- 40,000 a year: forty go into each tracked robot, so grams count.
- Job: one half of a twin-disc wheel that rolls on the inside of a plastic track.
- Datum: the wheel's axis, and the middle plane between the two discs.
- The axle is 23.5 mm above the floor and the track's inner face 4.5 mm.
- Three hexagon posts, threaded M3, at 9.5 mm radius, hold the discs' inner faces at ±8.5 mm.
- Guide horns on the track run between the discs and reach ±8 mm.
- The track has openings from 8 to 11 mm each side of the middle, 4.1 mm long, which the rim must cross.
- Each disc holds a ball bearing, 8 mm outside and 3 mm wide, with a 9.2 mm flange on the outer face. Both bearings must line up on one straight 4 mm axle.
- Load: up to 65 N on one disc when the track jams; dust and grit.

The heights fix the radius at 23.5 - 4.5 = 19 mm. At forty thousand a year a progressive die pays, so the disc is a flat 2 mm stamping in 5052-H32, anodised against wear. Crossing a 4.1 mm opening, a rim of this size dips only 4.1²/(8 x 19) = 0.11 mm, so it needs no extra width.

A punched hole is too rough for a bearing, so the seat is reamed to 7.99 mm for a light press fit. A small chamfer on the outer face leads the bearing in, and its flange stops it there.

The three post holes are 3.4 mm, loose for M3 on purpose: the discs can settle on the axle before the screws are tightened, which brings the bearings into line.

Three windows between the post holes, from 9 to 15 mm radius, save about 1.2 g a disc, nearly 50 g a robot. They leave a rim 4 mm deep, and their 2.5 mm corners are easy on the punches.

The part in FreeCAD (millimetres):

```python
"""Wheel disc. z = 0 is its inner face, 8.5 mm from the middle plane between the discs; +z points outward."""

import math
import FreeCAD as App
import Part
from FreeCAD import Vector

DISC_T = 2
M3_CLEAR = 3.4
EDGE = 0.3                                  # chamfer that leads the bearing in
WHEEL_D, WHEEL_POST_R = 38, 9.5
WHEEL_WINDOW_R, WHEEL_WINDOW_ANGLE, WHEEL_WINDOW_CORNER = (9, 15), 64, 2.5
BEARING_OD = 8
BEARING_SEAT = BEARING_OD - 0.01


def polar(r, degrees):
    return Vector(r * math.cos(math.radians(degrees)), r * math.sin(math.radians(degrees)), 0)


def wheel_window():
    inner, outer = WHEEL_WINDOW_R
    half = WHEEL_WINDOW_ANGLE / 2
    wire = Part.Wire([
        Part.Arc(polar(outer, -half), polar(outer, 0), polar(outer, half)).toShape(),
        Part.makeLine(polar(outer, half), polar(inner, half)),
        Part.Arc(polar(inner, half), polar(inner, 0), polar(inner, -half)).toShape(),
        Part.makeLine(polar(inner, -half), polar(outer, -half)),
    ])
    window = Part.Face(wire).extrude(Vector(0, 0, DISC_T))
    corners = [e for e in window.Edges if e.BoundBox.ZLength > DISC_T / 2]
    return window.makeFillet(WHEEL_WINDOW_CORNER, corners)


disc = Part.makeCylinder(WHEEL_D / 2, DISC_T)

window = wheel_window()
for angle in (60, 180, 300):
    disc = disc.cut(window.rotated(Vector(0, 0, 0), Vector(0, 0, 1), angle))

# bearing seat with a 90 degree countersink at the outer face
sink_r = BEARING_OD / 2 + EDGE
disc = disc.cut(Part.makeCylinder(BEARING_SEAT / 2, DISC_T + 2, Vector(0, 0, -1)))
disc = disc.cut(Part.makeCone(0, sink_r, sink_r, Vector(0, 0, DISC_T - sink_r)))

for angle in (0, 120, 240):
    disc = disc.cut(Part.makeCylinder(M3_CLEAR / 2, DISC_T + 2, polar(WHEEL_POST_R, angle) - Vector(0, 0, 1)))

result = disc
Part.show(result)
```
